A pair of posts carries the heated lid of a bench thermal cycler, so 6,000 a year; both sides use the same piece.

Each stands on a steel plate, over two 4.5 mm holes spaced 11 mm along the hinge direction. Take the point midway between them, on the plate's top face, as datum. The hinge axis runs 52.5 mm above it. The lid's ear turns on a 5 mm shoulder screw with a 6 mm long M4 thread, entering from the outboard side. A bronze friction washer, 10 mm across, bears on the post 11 mm outboard of the datum, and the shoulder reaches 2.8 mm beyond that face.

Disc springs load the joint with 350 N along the axis, and friction puts 0.42 N m on each post. If someone forces the open lid with 40 N, each post is pulled up with 145 N and rearward with 20 N.

The post rises through a slot in a plastic cover, which starts 12 mm inboard and 6 mm in front of the datum. It is visible and gets wiped with ethanol.

This is a short column with threads at both ends, so it starts as 22 x 10 mm aluminium bar, sawn to length. Milling rounds the top to 5 mm radius about the hinge axis, which gives the 10 mm washer a matching end face. Powder coating covers the visible surfaces.

The 22 mm length puts the outboard face where the washer needs it and leaves 1 mm to the slot inboard. It also takes the two M4 threads in the foot, 11 mm apart and 12 mm deep.

On the hinge axis a 5.1 mm counterbore, 2.8 mm deep, receives the end of the shoulder. The lid's weight and pull therefore bear on a plain cylinder, and the M4 thread behind it only holds the 350 N of the springs.

Strength is ample: 20 N x 52.5 mm is 1.05 N m at the foot. Counting only the 14 mm of width left beside the two threads, that makes 4.5 MPa; the upward pull adds less than that. 6063-T6 is enough, and it is lighter than steel.

The part in FreeCAD (millimetres):

```python
"""Hinge post.

The origin is on the hinge axis, 52.5 mm straight above the datum on the plate.
X points outboard, Z up.
"""

import FreeCAD as App
import Part
from FreeCAD import Vector

SINK_TOP = 148
PLATE_T = 2.5
PLATE_TOP = SINK_TOP + PLATE_T
HINGE = (127, 203)
POST_L = 22
POST_HOLES = (-5.5, 5.5)
POST_SEAT = 2.8

high = HINGE[1] - PLATE_TOP

# Upright with a round top, drawn at one end and extruded along X
x = -POST_L / 2
sides = Part.makePolygon([
    Vector(x, -5, 0),
    Vector(x, -5, -high),
    Vector(x, 5, -high),
    Vector(x, 5, 0),
])
top = Part.Arc(Vector(x, 5, 0), Vector(x, 0, 5), Vector(x, -5, 0)).toShape()
post = Part.Face(Part.Wire(sides.Edges + [top])).extrude(Vector(POST_L, 0, 0))

# Hinge bore and its seat
end = Vector(POST_L / 2, 0, 0)
holes = [
    Part.makeCylinder(4 / 2, 12, end, Vector(-1, 0, 0)),
    Part.makeCylinder(5.1 / 2, POST_SEAT, end, Vector(-1, 0, 0)),
]

# Screw holes in the foot
holes += [Part.makeCylinder(4 / 2, 12, Vector(x, 0, -high)) for x in POST_HOLES]

for hole in holes:
    post = post.cut(hole)

result = post
Part.show(result)
```
